A reclining garden chair's back is a ladder, and this is its left upright. Take the back's pivot at the foot as datum. There a 3 mm steel plate fixed to the seat stands in the upright's middle plane, on a bush 10 mm across and 5 mm long with an M6 bolt through it. With the chair folded, the plate's upper edge crosses the upright's front face 27 mm above the pivot; as the chair opens, the plate swings down toward the foot. Ten rungs of 20.9 mm come in from the right as far as the upright's axis, the first 48 mm up and the rest at 70 mm pitch. The armrest turns on an M6 bolt across the upright, 218 mm up, and holds the back there. A leaning sitter puts 270 N on the upright, 450 mm up. It lives outdoors, and 2,000 are needed yearly.

Bending peaks at the armrest bolt: 270 N x (450 - 218) mm = 63 Nm. A 38 mm pole of solid bamboo carries it at about 12 MPa. The bolt hole runs across the chair, through the neutral axis, and lies between two rungs.

The foot is slit 5 mm wide, the length of the bush. The bolt clamps the bush between the two cheeks, and the 3 mm plate turns on it with 2 mm of side room in all. A 125 mm saw enters from the front and below, so the slit runs 28 mm above the pivot at the front face, clear of the plate, but under 2 mm at the rear. The first socket starts 37.5 mm up and stays clear.

The 21 mm sockets go half through, and blind 4 mm pin holes come from the rear, so the rung joints leave the front and outer faces whole. The pole runs 42 mm past the top rung, which leaves wood above the last socket.

The part in OpenSCAD (millimetres):

```openscad
// Left stile.

$fn = 96;

LEG_D = 40;
POLE_D = 38;
BACK_SOCKET_D = 21;
EDGE = 1.5;
NODE_WIDTH = 14;
NODE_RISE = 1.2;
// joint pins, in holes drilled through the glued frame
PIN_D = 4;
PIN_LENGTH = 30;
PIN_IN = 8;
PIN_START = 16;
BOLT_HOLE = 6.5;
SPOT_D = 14;
SPOT = 1.5;
SAW_D = 125;
STILE_ENDS = [-22, 720];
STILE_NODES = [330, 710];
ARM_PIVOT = 218;
BACK_FIRST = 48;
BACK_PITCH = 70;
BACK_RUNGS = 10;
BACK_RUNG_AT = [for (k = [0 : BACK_RUNGS - 1]) BACK_FIRST + k * BACK_PITCH];
STILE_SLIT = 5;
STILE_SAW = [[-33, -33], [-33, -90]];

NODE_STEPS = 16;

// Points of a node's bulge, from its lower end to its upper one.
function node_arc(r, z) =
    let (
        arc_r = (pow(NODE_WIDTH / 2, 2) + pow(NODE_RISE, 2)) / (2 * NODE_RISE),
        half = asin(NODE_WIDTH / 2 / arc_r)
    )
    [for (i = [0 : NODE_STEPS])
        let (a = half * (2 * i / NODE_STEPS - 1))
        [r + NODE_RISE - arc_r + arc_r * cos(a), z + arc_r * sin(a)]];

module cane(d, ends, nodes) {
    r = d / 2;
    low = ends[0];
    high = ends[1];
    rotate_extrude()
        polygon(concat(
            [[0, low], [r - EDGE, low], [r, low + EDGE]],
            [for (z = nodes) each node_arc(r, z)],
            [[r, high - EDGE], [r - EDGE, high], [0, high]]
        ));
}

// Rung sockets half through the pole, and blind holes from the rear for their pins.
module sockets() {
    for (z = BACK_RUNG_AT)
        translate([0, 0, z])
            rotate([0, 90, 0])
                cylinder(d = BACK_SOCKET_D, h = LEG_D);
}

module pin_holes() {
    for (z = BACK_RUNG_AT)
        translate([PIN_IN, PIN_START + 10, z])
            rotate([90, 0, 0])
                cylinder(d = PIN_D, h = PIN_LENGTH + 10);
}

// The kerf of a slitting saw whose centre makes this run.
module slit() {
    hull()
        for (c = STILE_SAW)
            translate([0, c[0], c[1]])
                rotate([0, 90, 0])
                    cylinder(d = SAW_D, h = STILE_SLIT, center = true, $fn = 256);
}

// Cross holes, the lower one spot-faced on the outer side.
module bolt_holes() {
    for (z = [0, ARM_PIVOT])
        translate([0, 0, z])
            rotate([0, 90, 0])
                cylinder(d = BOLT_HOLE, h = 2 * POLE_D, center = true);
}

module spot_face() {
    translate([-POLE_D / 2 - SPOT, 0, 0])
        rotate([0, 90, 0])
            cylinder(d = SPOT_D, h = 2 * SPOT);
}

difference() {
    cane(POLE_D, STILE_ENDS, STILE_NODES);
    sockets();
    pin_holes();
    slit();
    bolt_holes();
    spot_face();
}
```
